A thumb switches the toy on from underneath, through this loose part. It passes the push to a small switch inside.

Datum: top face of the ledge that it rests on, on its own axis, Z up, mm. That ledge surrounds a 3.9 guide hole in the lower cover, whose outer skin ends near Z -3.7; the floor is at Z -10.5. Above, the underside of a fixed 1 mm plate lies at Z 3.5, with a 2.5 hole. Through it, the switch's 1.5 plunger points down, its tip at Z 6.9. It clicks after 0.25 of travel at 1.6 N.

The neighbours' heights scatter by 0.2 in all, and the switch must neither be held down at rest nor fail to click. A child may press with 30 N, and the circuit board behind the switch can give only about 0.3. The part drops in from above and must not fall out. 100,000 a year, used indoors.

Heights decide this part, so I set them from the switch downwards. The stem ends at Z 6.5, 0.4 mm short of the plunger, which covers the 0.2 mm of scatter. The click then comes at 0.65 mm of travel.

A collar round the stem ends at Z 2.65. When the switch clicks it is still 0.2 mm below the plate, so it can't stop the click. Pressed harder, the board gives those 0.2 mm, and the collar lands and takes the rest. It is 3.6 mm across over a 2.5 mm hole, so 30 N on 5.3 mm² is 5.7 MPa, easy for ABS.

Scatter sets those 0.2 mm. With heights 0.1 mm off either way, the board gives 0.1 to 0.3 mm before the collar lands, and the switch still clicks first. A collar that ended at Z 2.55 would leave nothing for scatter: the board might have to give 0.4 mm, 0.1 more than it can.

The 2 mm stem tapers a little, and passes the plate's hole with 0.3 mm a side. A 4.6 mm flange rests on the ledge and keeps the button in. The 3.4 mm cap reaches Z -5.3, about 1.6 mm proud of the skin, with a rounded edge for the thumb. It is injection moulded, parted at the flange.

The part in CadQuery (millimetres):

```python
"""Button. Its datum is the flange's underside.

BUTTON_LOW, FLANGE_Z, BOARD_Z and PLUNGER_Z are heights from the plate's underside, 3.5 above that datum.
"""

import math
import cadquery as cq

WALL = 1
LEAD_IN = 0.3
DRAFT = 1
SEAT_DRAFT = 0.5
BUTTON_D = 3.4
BUTTON_LOW = -8.8
BUTTON_GAP, SWITCH_TRAVEL = 0.4, 0.25  # the gap takes up the tolerances of lower cover, plate and button
FLANGE_D, FLANGE_Z, STEM_D = 4.6, -3.5, 2
COLLAR_D, OVERTRAVEL = 3.6, 0.2  # the collar is still this far from the plate when the switch clicks; it lands once the circuit board has given, and takes any harder press
SWITCH_H = 1.2
PLUNGER_OUT = 0.4
BOARD_Z = 5
PLUNGER_Z = BOARD_Z - SWITCH_H - PLUNGER_OUT
BUTTON_TRAVEL = BUTTON_GAP + SWITCH_TRAVEL


def lean(height, angle=DRAFT):
    """How far a drafted wall leans over that height."""
    return height * math.tan(math.radians(angle))


cap, collar, stem = FLANGE_Z - BUTTON_LOW, -FLANGE_Z - BUTTON_TRAVEL - OVERTRAVEL, PLUNGER_Z - BUTTON_GAP - FLANGE_Z
button = (
    cq.Workplane("XZ")
    .polyline([
        (0, -cap),
        (BUTTON_D / 2 - lean(cap, SEAT_DRAFT), -cap),
        (BUTTON_D / 2, 0),
        (FLANGE_D / 2, 0),
        (FLANGE_D / 2, WALL),
        (COLLAR_D / 2 + lean(collar - WALL), WALL),
        (COLLAR_D / 2, collar),
        (STEM_D / 2 - lean(collar), collar),
        (STEM_D / 2 - lean(stem), stem),
        (0, stem),
    ])
    .close()
    .revolve(360, (0, 0), (0, 1))
    .faces("<Z").edges().fillet(0.6)
    .faces(">Z").edges().chamfer(LEAD_IN)
)

result = button
```
